This part stands a 165 kg robot arm on four M16 anchors on a 300 mm square and holds its first joint. Measured from the floor at the square's centre, the joint's fixed side has its face 114 mm up, with a 156 mm pilot, a 6 mm dowel and nine M10 threads on a 126 mm circle, the dowel at 28° and the threads 18° apart in groups of three at 60°, 180° and 300°, counted from the front towards the battery panel's side, and a 6 mm grease drain 63 mm to that side and 5 mm behind the axis; the turret, 320 mm across with a tail that sweeps 234 mm from the axis, turns above with its underside 150 mm up, over the joint's moving side, 222 mm across and down to 118 mm, and a stop dog that sweeps out to 146 mm and down to 132 mm, and a 25 mm stop pin, 132 mm behind the axis, takes 36 kN sideways in an overrun. Wires rise on the axis from a 182 × 114 mm socket panel at the rear, and a 132 × 94 mm battery panel sits on one side, both centred 77 mm up, each on four M5 screws 8 mm in from its edges; the part also takes an earth bar on two M5 screws 84 mm apart, an M6 earth strap, transport brackets on eight M8 screws and, at 90°, a 6 mm gauge pin that sets the joint's zero by the turret's hole, 158 mm up; allow for 1.4 kN m of overturning in normal work, coolant splash and 400 pieces a year.

The part combines a stiff seat, a wiring room and panel faces, which suits one sand casting in iron, with a single core for the room. It is open underneath, so the M10 screws go in from below through an 18 mm thick seat. A rim 3 mm high centres the joint, and a 100 mm opening passes the wires.

A drum 320 mm across with a wall of about 9 mm ends 3 mm under the turret. Four corner feet, 24 mm thick once faced, reach the anchors: 1.4 kN m over 300 mm, shared by two, is 2.3 kN each. With the arm over a corner one anchor takes the most: 1.4 kN m over the 424 mm diagonal is 3.3 kN. The stop pin sits 36 mm deep in a solid block hung under the deck, with a relief round its top in which it can bend. Coolant that gets into the trough round the joint leaves by two 8 mm holes. A box behind the drum carries both panels on milled faces.

The model, in CadQuery:

```python
"""Base."""

import math
import cadquery as cq

DRAFT = math.tan(math.radians(1.2))
STOCK = 2.5  # left on cast faces that are machined
DOWN = cq.Location((0, 0, 0), (1, 0, 0), 180)
FRONT = cq.Location((0, 0, 0), (0, 1, 0), 90)
BACK = cq.Location((0, 0, 0), (0, 1, 0), -90)
FAR = cq.Location((0, 0, 0), (1, 0, 0), -90)
NEAR = cq.Location((0, 0, 0), (1, 0, 0), 90)
PITCH = {3: 0.5, 4: 0.7, 5: 0.8, 6: 1, 8: 1.25, 10: 1.5, 12: 1.75}
CLEAR = {3: 3.4, 4: 4.5, 5: 5.5, 6: 6.6, 8: 9, 10: 11}
HEAD = {3: (5.5, 2.5), 4: (7, 3), 5: (8.5, 4), 6: (10, 5), 8: (13, 6), 10: (16, 8), 12: (18, 10)}  # across, key
PLUG_D, PLUG_PITCH, PLUG_LENGTH = 10, 1, 8
DOWEL_D, DOWEL_LENGTH = 6, 16
ZERO_PIN = 6
J1_PIN_D = 25
J1_PIN_SEAT = 36
CORD, CORD_SEAT = 2, (2.7, 1.5)  # O-rings' cord, and the width (not used here) and depth of a seat: squeezed by a quarter


class Reducer:
    def __init__(self, hub, out_circle, out_bolt, out_step):
        self.hub = hub  # the carrier's seal land and pilot
        self.out_circle = out_circle
        self.out_bolt = out_bolt
        self.out_step = out_step  # degrees within a group of three


RV1 = Reducer(hub=156, out_circle=126, out_bolt=10, out_step=18)
J1_Z = 114
BASE_HALF, FOOT, FOOT_H, ANCHOR_PITCH, ANCHOR_D, BASE_PARTING = 180, 86, 26, 300, 18, 16
DRUM_D, DRUM_TOP, DRUM_WALL, DECK_Z0, DECK_Z1 = 320, 147, 9, 96, 110
BOX_X, BOX_HALF, BOX_TOP, BOX_Z = -298, 96, 137, 77
BATTERY_X = -226
LIFT_PAD_X, LIFT_PAD_Y, LIFT_PAD_W, LIFT_PAD_TOP, LIFT_HOLES_Z = 76, 154, 28, 72, (40, 60)  # the transport brackets bolt on here
EARTH_BAR_PITCH = 84
J1_STOP_R, J1_STOP_Z = 132, 100
J1_DRAIN, DRAIN_D, DRAIN_Z = (-5, 63), 6, 102  # old grease leaves through the carrier and along the deck
ARM_HUB_T = 18


def level(z):
    return cq.Workplane("XY", origin=(0, 0, z))


def side(y):
    return cq.Workplane("XZ", origin=(0, y, 0))


def across(x):
    return cq.Workplane("YZ", origin=(x, 0, 0))


def pos(x, y, z=0):
    return cq.Location((x, y, z))


def spin(degrees):
    return cq.Location((0, 0, 0), (0, 0, 1), degrees)


def put(part, *places):
    """Copies of a part, one at each place."""
    return cq.Workplane().newObject([part.val().moved(place) for place in places])


def polar(r, degrees):
    return cq.Vector(r * math.cos(math.radians(degrees)), r * math.sin(math.radians(degrees)), 0)


def rounded(plane, corners, inset=0):
    """A polygon of corners (x, y, radius), anticlockwise, moved inward by inset."""
    points, runs = [cq.Vector(x, y, 0) for x, y, _ in corners], []
    for k, point in enumerate(points):
        a, b = (point - points[k - 1]).normalized(), (points[(k + 1) % len(points)] - point).normalized()
        na, nb, way = cq.Vector(-a.y, a.x, 0), cq.Vector(-b.y, b.x, 0), math.copysign(1, a.cross(b).z)
        r = max(corners[k][2] - way * inset, 1) * way if corners[k][2] else 0
        centre = point + (na + nb) * ((inset + r) / (1 + na.dot(nb)))
        runs.append([centre - n * r for n in (na, (na + nb).normalized(), nb)] if r else [centre])
    outline = plane.moveTo(runs[0][0].x, runs[0][0].y)
    for run, following in zip(runs, runs[1:] + runs[:1]):
        if len(run) == 3:
            outline = outline.threePointArc(run[1], run[2])
        if (run[-1] - following[0]).Length > 1e-6:
            outline = outline.lineTo(following[0].x, following[0].y)
    return outline.close()


def oblong(x0, x1, y0, y1, r):
    return [(x0, y0, r), (x1, y0, r), (x1, y1, r), (x0, y1, r)]


def centred(size, r, at=(0, 0)):
    return oblong(at[0] - size[0] / 2, at[0] + size[0] / 2, at[1] - size[1] / 2, at[1] + size[1] / 2, r)


def drafted(line, start, end, parting=None, edge=0):
    """A block that narrows away from its parting (its start, if none is given), with a radius on the far edges."""
    parting = start if parting is None else parting
    sections = [rounded(level(at), line, abs(at - parting) * DRAFT).val() for at in sorted({start, parting, end})]
    block = cq.Workplane(obj=cq.Solid.makeLoft(sections, True))
    for at in sorted({start, end} - {parting}) if edge else ():
        block = block.faces(">Z" if at > parting else "<Z").edges().fillet(edge)
    return block


def half_section(profile):
    """The corners (radius, z) of a profile of (diameter, z) or (diameter, z, chamfer)."""
    points, corners = [cq.Vector(p[0] / 2, p[1], 0) for p in profile], []
    for k, (point, p) in enumerate(zip(points, profile)):
        corners += [point + (other - point).normalized() * p[2] for other in (points[k - 1], points[(k + 1) % len(points)])] if len(p) == 3 else [point]
    return [(corner.x, corner.y) for corner in corners]


def turned(profile):
    return cq.Workplane("XZ").polyline(half_section(profile)).close().revolve(360, (0, 0, 0), (0, 1, 0))


def sleeve(bore, outside, z0, z1):
    return turned([(bore, z0), (outside, z0), (outside, z1), (bore, z1)])


def boss(d, z0, z1):
    """A drafted round that is d across at z1."""
    return turned([(0, z0), (d + 2 * DRAFT * abs(z1 - z0), z0), (d, z1), (0, z1)])


def ring(place, circle, count, start=0):
    return [place * cq.Location(polar(circle / 2, start + 360 * k / count)) for k in range(count)]


def grid(place, size):
    return [place * pos(i * size[0] / 2, j * size[1] / 2) for i, j in ((-1, -1), (1, -1), (1, 1), (-1, 1))]


def raised(places, height):
    return [place * pos(0, 0, height) for place in places]


class Cut:
    """A machined feature; it goes down from each of its places."""

    def __init__(self, kind, name, places, d, depth, pitch=0, drilled=0):
        self.kind = kind  # face, recess, seat (a bored fit with a lead-in), lead-in, drill, ream or tap
        self.name = name
        self.places = places
        self.d = d  # or, for a face, its outline
        self.depth = depth
        self.pitch = pitch
        self.drilled = drilled


def face(name, places, d, stock=STOCK + 2):
    return Cut("face", name, raised(places, stock), d, stock)


def tap(name, places, d, depth, pitch=0, drilled=0):
    pitch = pitch or PITCH[d]
    return Cut("tap", name, places, d, depth, pitch, drilled or depth + 3 * pitch)


def ream(name, places, d, depth, spare=1):
    return Cut("ream", name, places, d, depth, 0.2, depth + spare)


def port(places, drilled, depth=PLUG_LENGTH + 3):
    return tap("grease ports", places, PLUG_D, depth, PLUG_PITCH, drilled)


LEAD_IN = 0.5


def cutter(cut):
    """The room that a cut leaves; drilled holes end in a point of 140 degrees."""
    if isinstance(cut.d, cq.Workplane):
        return cut.d.extrude(-cut.depth)
    if cut.kind in ("face", "recess"):
        return sleeve(0, cut.d, -cut.depth, 0)
    if cut.kind in ("seat", "lead-in"):
        return turned([(0, 0), (cut.d + 2 * LEAD_IN, 0), (cut.d, -LEAD_IN), (cut.d, -cut.depth), (0, -cut.depth)])
    core, bottom = cut.d - cut.pitch, cut.drilled or cut.depth
    step = [(core, -cut.depth), (core, -bottom)] if cut.pitch else []
    return turned([(0, 0), (cut.d, 0), (cut.d, -cut.depth), *step, (0, -bottom - core / 2 * math.tan(math.radians(20)))])


def machine(part, cuts):
    for cut in cuts:
        part = part.cut(put(cutter(cut), *cut.places))
    return part


J1_AT = pos(0, 0, J1_Z)


def output_bolts(rv, place):
    """Three groups of three, between the crankshafts."""
    return [place * cq.Location(polar(rv.out_circle / 2, group + k * rv.out_step)) for group in (60, 180, 300) for k in (-1, 0, 1)]


def output_dowel(rv, place):
    return [place * cq.Location(polar(rv.out_circle / 2, 46 - rv.out_step))]


def carrier_seat(rv, place, d):
    """The face, pilot, dowel hole and screw holes that take a reducer's carrier."""
    heads = output_bolts(rv, place * pos(0, 0, -ARM_HUB_T) * DOWN)
    return [
        face("carrier face", raised([place], 3), d),
        Cut("seat", "carrier pilot", raised([place], 3), rv.hub, 3),
        ream("dowel hole", output_dowel(rv, place), DOWEL_D, DOWEL_LENGTH / 2 + 1),
        face("screw seats", heads, HEAD[rv.out_bolt][0] + 2),
        Cut("drill", "carrier screw holes", heads, CLEAR[rv.out_bolt], ARM_HUB_T + 1),
    ]


def panel_screws(place, size):
    return grid(place, (size[0] - 16, size[1] - 16))


TIE_AT = 11


def tie_bridge(d, length):
    """A cast bar across a room, with a finger along z that a cable tie goes round."""
    finger = turned([(0, 0), (d - 1, 0), (d - 1, TIE_AT + 6, 1), (0, TIE_AT + 6)])
    return side(length / 2).circle(d / 2).extrude(length).union(finger)


def stop_seat(places, d, depth, relief):
    """The reamed seat of a stop pin, under a relief in which it can bend."""
    return [face("stop pin reliefs", places, d + 7, relief + STOCK), ream("stop pin seats", places, d, depth)]


def zero_hole(place, d, depth):
    return ream("zero hole", [place], d, depth)


SOCKET_PANEL, SOCKET_PANEL_SIZE = pos(BOX_X, 0, BOX_Z) * BACK * spin(-90), (182, 114)
BATTERY_PANEL, BATTERY_PANEL_SIZE = pos(BATTERY_X, BOX_HALF + 1, BOX_Z) * FAR, (132, 94)
J1_PIN = pos(-J1_STOP_R, 0, J1_STOP_Z)
J1_OUTLET = pos(J1_DRAIN[0], DRUM_D / 2 - 2, DRAIN_Z) * FAR
DECK_HOLES = ring(pos(0, 0, DECK_Z1), 256, 3)  # they hold the casting on the mill, and are plugged
EARTH_BAR = pos(-168, 0, 111) * BACK  # on two bare bosses behind the socket panel
EARTH_BOSSES = ring(EARTH_BAR, EARTH_BAR_PITCH, 2, 90)
BONDING_BOSS = spin(12) * pos(DRUM_D / 2 + 6, 0, 50) * FRONT  # for the cell's earth strap
BASE_TIE = pos(-166, 0, 56) * BACK  # the cast bridge that the harness is tied under
ANCHORS = grid(pos(0, 0, FOOT_H - 2), (ANCHOR_PITCH, ANCHOR_PITCH))
BASE_CUTS = [
    Cut("drill", "fixture holes", DECK_HOLES, 8.5, DECK_Z1 - DECK_Z0 + 1),
    face("feet", [DOWN], 3 * BASE_HALF),
    face("anchor seats", ANCHORS, 36),
    Cut("drill", "anchor holes for M16", grid(DOWN, (ANCHOR_PITCH, ANCHOR_PITCH)), ANCHOR_D, FOOT_H + 1),
    Cut("lead-in", "anchor holes", ANCHORS, ANCHOR_D, 1),
    *carrier_seat(RV1, J1_AT, 200),
    *stop_seat([J1_PIN], J1_PIN_D, J1_PIN_SEAT, DECK_Z1 - J1_STOP_Z),
    Cut("recess", "drain's O-ring seat", [J1_AT * pos(*J1_DRAIN)], DRAIN_D + 3 * CORD, CORD_SEAT[1]),
    Cut("drill", "grease drain", [J1_AT * pos(*J1_DRAIN)], DRAIN_D, J1_Z - DRAIN_Z),
    face("plug seat", [J1_OUTLET], 16),
    port([J1_OUTLET], 98),
    zero_hole(pos(0, DRUM_D / 2, DRUM_TOP - 10) * FAR, ZERO_PIN, 12),  # J1's gauge has two pins, for this hole and the turret's above it
    face("earth seats", EARTH_BOSSES, 22),
    tap("earth threads", EARTH_BOSSES, 5, 12),
    face("socket panel face", [SOCKET_PANEL], 260),
    tap("socket panel threads", panel_screws(SOCKET_PANEL, SOCKET_PANEL_SIZE), 5, 11),
    face("battery panel face", [BATTERY_PANEL], rounded(level(0), centred((BATTERY_PANEL_SIZE[0] + 5, BATTERY_PANEL_SIZE[1] + 5), 10.5))),
    tap("battery panel threads", panel_screws(BATTERY_PANEL, BATTERY_PANEL_SIZE), 5, 13),
]
BASE_HOLES = [
    tap("deck plug threads", DECK_HOLES, PLUG_D, PLUG_LENGTH + 3, PLUG_PITCH, DECK_Z1 - DECK_Z0 + 1),
    Cut("drill", "weep holes", [spin(angle) * pos(DRUM_D / 2 + 1, 0, DECK_Z1 + 4.5) * FRONT for angle in (65, 115)], 8, 14),  # the trough drains to the outside
    tap("transport threads", [pos(x, way * (LIFT_PAD_Y - (z - BASE_PARTING - 7) * DRAFT), z) * turn for way, turn in ((-1, NEAR), (1, FAR))
                              for x in (-LIFT_PAD_X, LIFT_PAD_X) for z in LIFT_HOLES_Z], 8, 13),  # from the pads' drafted faces
    tap("bonding thread", [BONDING_BOSS], 6, 8),
]


def base_skin():
    skin = turned([(0, BASE_PARTING), (DRUM_D + 3, BASE_PARTING), (DRUM_D - 2, DRUM_TOP, 1), (0, DRUM_TOP)])
    skin = skin.union(drafted(oblong(BOX_X - 4, -100, -BOX_HALF, BOX_HALF, 6), BASE_PARTING, BOX_TOP, edge=3))
    for way in (1, -1):  # the box flows into the drum
        skin = skin.union(drafted([(-156, way * 95, 0), (-120, way * 80, 0), (-111, way * 115, 0), (-130, way * 97, 40)][::way], BASE_PARTING, BOX_TOP - 4))
    foot = drafted(oblong(BASE_HALF - FOOT, BASE_HALF, BASE_HALF - FOOT, BASE_HALF, 14), -STOCK, FOOT_H, BASE_PARTING, 2)
    pad = drafted(centred((LIFT_PAD_W, 30), 3), BASE_PARTING + 2, LIFT_PAD_TOP, edge=1.5)
    bonding = drafted(oblong(152, DRUM_D / 2 + 6.5, -9, 9, 4), BASE_PARTING + 2, 60, edge=2)
    return (
        skin.union(drafted(centred((2 * BASE_HALF - 14,) * 2, 12), 5, 20, BASE_PARTING))
        .union(put(foot, *[spin(90 * k) for k in range(4)]))
        .union(put(pad, *grid(pos(0, 0), (2 * LIFT_PAD_X, 2 * LIFT_PAD_Y - 30))))
        .union(put(bonding, spin(12)))
        .cut(boss(DRUM_D - 2 * DRUM_WALL - 4, DRUM_TOP + 1, DECK_Z1))
        .union(boss(RV1.hub + 14, DECK_Z0, J1_Z + 3 + STOCK))
        .union(put(sleeve(0, 20, -90, -3), J1_OUTLET))
        .union(rounded(side(BOX_HALF + 1 + STOCK), centred(BATTERY_PANEL_SIZE, 6, (BATTERY_X, BOX_Z))).extrude(9 + STOCK))
    )


def base_room():
    """The room under the deck and in the connector box"""
    return (
        turned([(0, -6), (DRUM_D - 2 * DRUM_WALL, -6), (DRUM_D - 2 * DRUM_WALL, DECK_Z0, 6), (0, DECK_Z0)])
        .union(rounded(across(BOX_X + 16), centred((2 * BOX_HALF - 18, 106), 8, (0, BOX_Z))).extrude(-DRUM_D / 2 - 2 - (BOX_X + 16)))
        .union(rounded(across(-170), oblong(18 - BOX_HALF, BOX_HALF - 18, 24, DECK_Z0 - 2, 12)).extrude(60))
        .union(rounded(across(BOX_X - 8), centred((150, 100), 10, (0, BOX_Z))).extrude(28))
        .union(rounded(side(BOX_HALF + 8), centred((104, 76), 8, (BATTERY_X, BOX_Z))).extrude(BOX_HALF + 8 - 60))
        .cut(boss(RV1.hub + 6, DECK_Z0 + 1, J1_Z - ARM_HUB_T - 1.5))
        .cut(put(sleeve(0, 20, -104, -3), J1_OUTLET))
        .cut(put(drafted(oblong(-28, 28, -36, 36, 24), 0, -J1_PIN_SEAT - 8, edge=5), J1_PIN))
        .union(sleeve(0, 100, 80, J1_Z + 8))
        .cut(put(boss(18, -14, STOCK), *EARTH_BOSSES))
        .cut(put(tie_bridge(12, DRUM_D), BASE_TIE))
    )


base = base_skin().cut(base_room())

result = machine(base, BASE_CUTS + BASE_HOLES)
```
